Hold down the battery of a children's toy, so that it stays put when the toy falls. Datum: z from the table, x along the cell; mm.

- Cell: 18.6 across (packs vary from 18.4 to 19), 69 long, 48 g, axis at y 18, z 13.5, middle at x 6.5. It rests on a foam pad 2 thick whose underside is at z 2.9, and must stay pressed on it.
- Fixing: two bosses 5.5 across at (6.5, 3.8) and (6.5, 32.2), tops at z 13.5, for 2.6 tapping screws.
- Above: a motor moves close over the cell, so stay below z 25.

Allow 50 N upward from the cell in a fall. The cell must come out with a screwdriver for replacement. The place is dry, and the cell gets mildly warm. Yearly need: 30,000.

One strap over the middle is enough, because the foam pushes back from below. It is a 10 mm wide arch moulded in ABS, which also insulates the cell.

The arch has an inner radius of 9.7 mm about z 13.1, so its roof is at z 22.8. An 18.6 mm cell then sits with its underside at z 4.2 and squeezes the 2 mm pad to 1.3 mm. A thinner pack of 18.4 mm still squeezes it by 0.5 mm. The arch is 1.8 mm thick and ends at z 24.6, under the motor.

Flat feet 2 mm thick stand on the bosses, with 2.9 mm holes for the screws. In a fall each screw takes 25 N, 3.6 mm from the middle of the arch's wall: 90 N mm on its 10 x 1.8 section is 17 MPa, which ABS takes.

The arch opens straight downward, so the mould needs no slide.

CAD program (OpenSCAD, mm):

```openscad
// Cell cover. A strap over the middle of the cell, which it presses on a foam pad.

$fn = 180;
eps = 0.01;

WALL = 2.0;
DEEP_DRAFT = 0.6;  // long posts, bores and ribs
CLEAR_D = 2.9;
CELL_D = 18.6;
CELL_L = 69.0;
CELL_X = -28.0;
CELL_Y = 18.0;
CELL_Z = 13.5;
BAY_D = 19.4;
COVER_W = 10.0;
COVER_T = 1.8;
COVER_SCREW = 14.2;

COVER_X = CELL_X + CELL_L / 2;
BAY_Z = CELL_Z - (BAY_D - CELL_D) / 2;
r = BAY_D / 2;
reach = COVER_SCREW + 3.4;

// What a drafted face gains over that height.
function lean(height, angle) = abs(height) * tan(angle);

// An upright block on z = 0, centred in plan and narrower toward the top.
module block(size, draft = DEEP_DRAFT) {
    gain = 2 * lean(size.z, draft);
    linear_extrude(height = size.z, scale = [1 - gain / size.x, 1 - gain / size.y])
        square([size.x, size.y], center = true);
}

// The strap seen along the cell: two feet and the arch between them.
module profile() {
    difference() {
        union() {
            translate([CELL_Y, CELL_Z])
                square([2 * (reach + eps), 2 * WALL], center = true);
            translate([CELL_Y, BAY_Z])
                circle(r + COVER_T);
        }
        translate([CELL_Y, BAY_Z])
            circle(r);
    }
}

difference() {
    intersection() {
        translate([COVER_X, 0, 0])
            rotate([90, 0, 90])
                linear_extrude(height = COVER_W + 2 * eps, center = true)
                    profile();
        translate([COVER_X, CELL_Y, CELL_Z])
            block([COVER_W, 2 * reach, BAY_D]);
    }
    for (s = [-1, 1])
        translate([COVER_X, CELL_Y + s * COVER_SCREW, CELL_Z - eps])
            cylinder(d = CLEAR_D, h = WALL + 2 * eps);
}
```
